At the end of each arm of a spraying drone, this part holds the motor and houses its speed controller. From the point where the rotor's axis (z) crosses the arm's (x, outboard), it meets a 30 mm carbon tube that ends at x = -39, with a 3.1 mm hole in its top at x = -48; bearings of 10 x 22 x 6 mm from z = -1 and 10 x 19 x 5 mm from z = 20.2; a stator with a 28 mm bore and a flat, from z = 10.5 to 25.5; a 70 mm rotor turning above z = 6.8; and a lid at z = -16 that carries the controller, 62 mm across and 15 high, on a 1.5 mm sponge gasket to be squeezed by a third. Rubber bushes shut two openings round the leads: 22 x 13 mm at the tube's end, for supply and signal, and 14.4 x 6.5 mm in the roof at y = 24, for the stator's three. A position lamp, 39 x 10 mm, looks outboard from a wall at x = 44, and its leads pass that wall to the controller. The propeller lifts with up to 118 N and turns against 2.9 N m; the controller runs warm, the whole is hosed down daily, and 6,000 are built a year.

One aluminium die casting holds the bearings in line, carries heat away and closes the controller in. Its walls are about 2.5 mm, with cooling grooves in both flanks. A slide forms the tube's socket, and the seats are milled and bored afterwards.

The socket holds 48 mm of tube. At its mouth the thrust bends with 118 x 0.087 = 10 N m. Two slits let four M3 screws pinch it; the wall under them is thickened to 4 mm, and each slit ends in a 3 mm drilled hole, so that it doesn't start a crack. A fifth screw enters the tube's hole, which sets the rotor upright and keeps the pod on.

The lower bearing enters from below against a shoulder, and that shoulder takes the lift. The hub's outside carries the stator, with a flat to set its angle. Four stops, 1 mm high, stand on the rim: the lid is screwed down on them, and the gasket is always squeezed to 1 mm.

CAD program (CadQuery, mm):

```python
"""Pod."""

import math
import cadquery as cq

ROTOR_R = 702  # centre to rotor
FOLD_R = 329  # centre to fold pin, along the arm
SIDES = (1, -1)
PITCH = {3: 0.5, 4: 0.7, 5: 0.8}
CLEAR = {3: 3.4, 4: 4.5, 5: 5.5}


def tan(angle):
    return math.tan(math.radians(angle))


def polar(r, angle):
    return r * math.cos(math.radians(angle)), r * math.sin(math.radians(angle))


def turned(point, angle):
    """A point of the plan, turned about the origin."""
    c, s = polar(1, angle)
    return point[0] * c - point[1] * s, point[0] * s + point[1] * c


def inset(outline, by):
    """A polygon with every side moved inward."""
    ring = [cq.Vector(*p) for p in outline]
    hand = math.copysign(1, sum(a.cross(b).z for a, b in zip(ring, ring[1:] + ring[:1])))
    moved = []
    for a, b, c in zip(ring[-1:] + ring[:-1], ring, ring[1:] + ring[:1]):
        m, n = (cq.Vector(0, 0, hand).cross(side).normalized() for side in (b - a, c - b))
        moved.append((b + (m + n) * (by / (1 + m.dot(n)))).toTuple()[:2])
    return moved


def drafted(outline, z0, z1, draft=1.0, plane="XY"):
    """A prism that has the outline at z0 and leans inward towards z1."""
    return (
        cq.Workplane(plane)
        .workplane(offset=z0)
        .polyline(outline)
        .close()
        .workplane(offset=z1 - z0)
        .polyline(inset(outline, abs(z1 - z0) * tan(draft)))
        .close()
        .loft(ruled=True)
    )


def oblong(x0, x1, y0, y1):
    return [(x0, y0), (x1, y0), (x1, y1), (x0, y1)]


def peg(at, along, d, length, draft):
    """A round bar from a point; with draft it narrows towards its far end."""
    far = d / 2 - length * tan(draft)
    return cq.Workplane(obj=cq.Solid.makeCone(d / 2, far, length, cq.Vector(*at), cq.Vector(*along)))


def spun(profile, axis="Z"):
    """A profile of (radius, distance along the axis), turned all round."""
    if axis == "Z":
        return cq.Workplane("XZ").polyline(profile).close().revolve(360, (0, 0, 0), (0, 1, 0))
    return cq.Workplane("XY").polyline([(along, r) for r, along in profile]).close().revolve(360, (0, 0, 0), (1, 0, 0))


def together(bodies):
    """Several bodies on one stack, to be joined or cut away at once."""
    return cq.Workplane().newObject([shape for body in bodies for shape in body.vals()])


def bore(at, along, d, depth, tap=0, tap_depth=0):
    """What a drill and a tap take away."""
    r = d / 2
    mouth = [(tap / 2, 0), (tap / 2, tap_depth), (r, tap_depth)] if tap else [(r, 0)]
    drill = spun([(0, 0), *mouth, (r, depth), (0, depth + 0.6 * r)])
    return cq.Workplane(obj=drill.val().moved(cq.Location(cq.Plane(origin=at, normal=along))))


def tapped(at, along, size, thread, depth):
    return bore(at, along, size - PITCH[size], depth, size, thread)


TUBE_D = 30
TUBE_TO = ROTOR_R - FOLD_R - 39


def parted(outline, high, draft=1.0, plane="XY"):
    """A prism that leans inward both ways from a parting at z = 0."""
    return drafted(outline, 0, high, draft, plane).union(drafted(outline, 0, -high, draft, plane))


def above_and_below(half):
    return [*half, *[(x, -z) for x, z in reversed(half)]]


POD_R, POD_TOP, POD_RIM, POD_WALL, POD_DRAFT = 36, 6, -15, 2.5, 1.2
LID_Z, LID_STOP_D = -16, 6  # the lid is screwed down on four stops, and squeezes its gasket by a third
NOSE = above_and_below([(15, 29), (47, 19.5), (50, 17)])
NOSE_X = NOSE[2][0]
LAMP_WALL_X, BROW_Z = 44, -5  # under its brow the nose is set back, and the lamp is bedded in sealant on that wall
SHORT_NOSE = above_and_below([NOSE[0], (LAMP_WALL_X, 20.4)])
POD_CLAMP_D, POD_CLAMP_FROM = 35, -87
POD_TUBE_END = TUBE_TO + FOLD_R - ROTOR_R
POD_BAND_D, POD_BAND_TO = 38, -66  # the wall is thicker where the screws draw it
POD_SLIT, POD_SLIT_TO, POD_LUG_H, POD_LUG_UNDER, SLIT_END_D = 1.6, -43, 9, -10, 3  # each slit runs the length of the socket, and ends in a drilled hole
POD_CLAMP_SCREWS = [(x, s * 19.8) for x in (-81, -72) for s in SIDES]  # 0.4 N m each, with thread locker: the casting bears 90 MPa, and holds 15 N m and 1 kN
LID_SCREWS = [polar(30.5, a) for a in (55, 125, 235, 305)]
POD_WAY = (22, 13)
POD_WAY_Z = -4
POD_PIN = (-48, 0, 18.5)  # the tip of this screw stands in a hole of the tube: it clocks the pod and keeps it on
POD_LEAD_IN, HUB_LEAD_IN = 0.8, 0.5
POD_FLUTES = [s * 90 + 8 * (n - 2.5) for s in SIDES for n in range(6)]  # cooling grooves in both flanks
PHASE_WAY = (14.4, 6.5)
PHASE_WAY_Y = 24
LENS_Z, LAMP_LEAD_Y = -10.1, -5
HUB_D, HUB_FROM, HUB_TO, HUB_LIP = 28, -1, 25.5, 17  # the inside of the motor
HUB_SEAT, HUB_FLAT = HUB_D - 0.06, 13  # the flat clocks the stator, with its leads over their bush
LOWER_BEARING, UPPER_BEARING = (10, 13.8, 22, 6), (10, 12.9, 19, 5)  # 6900 and 6800: bore, inner ring, outside, width
UPPER_BEARING_Z = 20.2
BEARING_PRESS = 0.015
LOWER_SEAT_R, UPPER_SEAT_R = [(bearing[2] - BEARING_PRESS) / 2 for bearing in (LOWER_BEARING, UPPER_BEARING)]
STATOR_Z = 10.5
POD_TOP_HOLES = [bore((x, y, POD_LUG_H), (0, 0, -1), CLEAR[3], POD_LUG_H - 0.7) for x, y in POD_CLAMP_SCREWS]
POD_TOP_HOLES += [tapped((x, y, -POD_SLIT / 2), (0, 0, -1), 3, 10.5, 11.5) for x, y in POD_CLAMP_SCREWS]
POD_TOP_HOLES += [tapped(POD_PIN, (0, 0, -1), 3, 5, 6)]
POD_RIM_HOLES = [tapped((x, y, LID_Z), (0, 0, 1), 3, 7, 9.5) for x, y in LID_SCREWS]
POD_SIDE_HOLES = [bore((POD_SLIT_TO, s * 21, 0), (0, -s, 0), SLIT_END_D, 8) for s in SIDES]
POD_SIDE_HOLES += [bore((LAMP_WALL_X, LAMP_LEAD_Y, LENS_Z), (-1, 0, 0), 5.5, POD_WALL + 1)]  # the lamp's plug passes it


def pod_room():
    """The controller's room, open below; the hub and four bosses stand in it."""
    high = POD_TOP - POD_WALL - POD_RIM
    room = peg((0, 0, POD_RIM), (0, 0, 1), 2 * (POD_R - POD_WALL), high, 2)
    flanks = drafted(oblong(-LID_SCREWS[0][0], LID_SCREWS[0][0], -POD_R, POD_R), POD_RIM, POD_RIM + high, 0)
    room = room.cut(flanks.cut(peg((0, 0, POD_RIM), (0, 0, 1), 2 * (POD_R - POD_WALL - 1), high, 2)))  # the wall is thicker behind the grooves
    room = room.union(drafted(inset(SHORT_NOSE, POD_WALL + 0.2), POD_RIM, POD_RIM + high, 2))
    room = room.cut(nose_slope(POD_WALL))
    for x, y in LID_SCREWS:
        web = [turned(p, math.degrees(math.atan2(y, x))) for p in oblong(math.hypot(x, y), POD_R + 2, -3, 3)]
        room = room.cut(together([peg((x, y, POD_RIM), (0, 0, 1), 6.6, high, -2), drafted(web, POD_RIM, POD_RIM + high, -2)]))
    room = room.cut(peg((0, 0, HUB_FROM), (0, 0, 1), HUB_D, POD_TOP, -2))
    phase_way = cq.Workplane("XY", origin=(0, PHASE_WAY_Y, POD_TOP)).slot2D(*PHASE_WAY, 90).extrude(-POD_WALL - 0.5, taper=-3)
    return room.union(phase_way)


def nose_slope(wall=0.0):
    return drafted([(37, POD_TOP + 0.8 - 1.25 * wall), (NOSE_X + 2, -4.5 - 1.25 * wall), (NOSE_X + 2, 12), (37, 12)], -40, 40, 0, "XZ")


def pod_slits():
    return drafted(oblong(-26, 26, -POD_SLIT / 2, POD_SLIT / 2), POD_SLIT_TO, POD_CLAMP_FROM - 1, -0.55, "YZ")


def pod_cable_way():
    return cq.Workplane("YZ", origin=(POD_TUBE_END, 0, POD_WAY_Z)).slot2D(*POD_WAY).extrude(9, taper=1)


def pod_blank():
    """The die casting before its socket and seats are sunk."""
    pod = cq.Workplane().union(together([peg((0, 0, 0), (0, 0, math.copysign(1, z)), 2 * POD_R, abs(z), POD_DRAFT) for z in (POD_TOP, POD_RIM)]))
    pod = pod.union(together([drafted(NOSE, 0, z, POD_DRAFT) for z in (POD_TOP, POD_RIM)]))
    pod = pod.cut(together([nose_slope(), drafted(oblong(LAMP_WALL_X, NOSE_X + 2, -POD_R, POD_R), BROW_Z, POD_RIM, -POD_DRAFT)]))
    r, band = POD_CLAMP_D / 2, POD_BAND_D / 2
    pod = pod.union(spun([(0, POD_CLAMP_FROM), (band + 0.5, POD_CLAMP_FROM), (band + 0.5, POD_CLAMP_FROM + 1), (band, POD_CLAMP_FROM + 1.5), (band, POD_BAND_TO), (r, POD_BAND_TO + 6),
                          (r, -38), (r - 2, -36.5), (0, -36.2)], "X"))
    pod = pod.union(together([drafted(oblong(-41, -28, -14.8, 14.8), 0, z, 1.5) for z in (POD_TOP, -12.5)]))
    for s in SIDES:
        lug = [(-85.3, s * 14), (-85.3, s * 22), (-84, s * 23.6), (-69, s * 23.6), (-67.5, s * 22), (-67.5, s * 14)]
        pod = pod.union(together([drafted(lug, 0, z, 1.5) for z in (POD_LUG_H, POD_LUG_UNDER)]))
        pod = pod.union(parted(oblong(-59.5, -39, s * 16 - 1.9, s * 16 + 1.9), 6, 3))
        pod = pod.union(together([parted(oblong(x - 1.1, x + 1.1, s * 17.5 - 3, s * 17.5 + 3), 7, 1.5) for x in range(-59, -38, 4)]))  # ribs
    pod = pod.union(peg((0, 0, POD_TOP), (0, 0, 1), HUB_D + 4, STATOR_Z - POD_TOP, 2))
    pod = pod.union(peg(POD_PIN, (0, 0, -1), 7.5, 4, -3))
    pod = pod.cut(together([drafted([turned(p, a) for p in oblong(POD_R - 1.3, POD_R + 1, -1.3, 1.3)], POD_RIM, -6, 1.5) for a in POD_FLUTES]))
    pod = pod.cut(pod_room())
    return pod.union(together([peg((x, y, POD_RIM), (0, 0, -1), LID_STOP_D, POD_RIM - LID_Z, 3) for x, y in LID_SCREWS]))


upper, lower = UPPER_SEAT_R, LOWER_SEAT_R
pod = pod_blank()
pod = pod.union(spun([(0, STATOR_Z), (HUB_SEAT / 2, STATOR_Z), (HUB_SEAT / 2, HUB_TO - HUB_LEAD_IN), (HUB_SEAT / 2 - HUB_LEAD_IN, HUB_TO), (0, HUB_TO)]))  # the stator is bonded on this
pod = pod.cut(drafted(oblong(HUB_FLAT, HUB_D, -HUB_D, HUB_D), STATOR_Z, HUB_TO, 0))
step = HUB_FROM + LOWER_BEARING[3]
pod = pod.cut(spun([(0, HUB_FROM), (lower + 0.4, HUB_FROM), (lower, HUB_FROM + 0.4), (lower, step), (HUB_LIP / 2 + 0.3, step), (HUB_LIP / 2, UPPER_BEARING_Z), (upper, UPPER_BEARING_Z),
                    (upper, HUB_TO - 0.4), (upper + 0.4, HUB_TO), (0, HUB_TO)]))
socket = [(0, POD_CLAMP_FROM), (TUBE_D / 2 + POD_LEAD_IN, POD_CLAMP_FROM), (TUBE_D / 2, POD_CLAMP_FROM + POD_LEAD_IN), (TUBE_D / 2, POD_TUBE_END), (0, POD_TUBE_END)]
pod = pod.cut(together([spun(socket, "X"), pod_slits(), pod_cable_way()]))
pod = pod.cut(together(POD_TOP_HOLES + POD_RIM_HOLES + POD_SIDE_HOLES))

result = pod
```
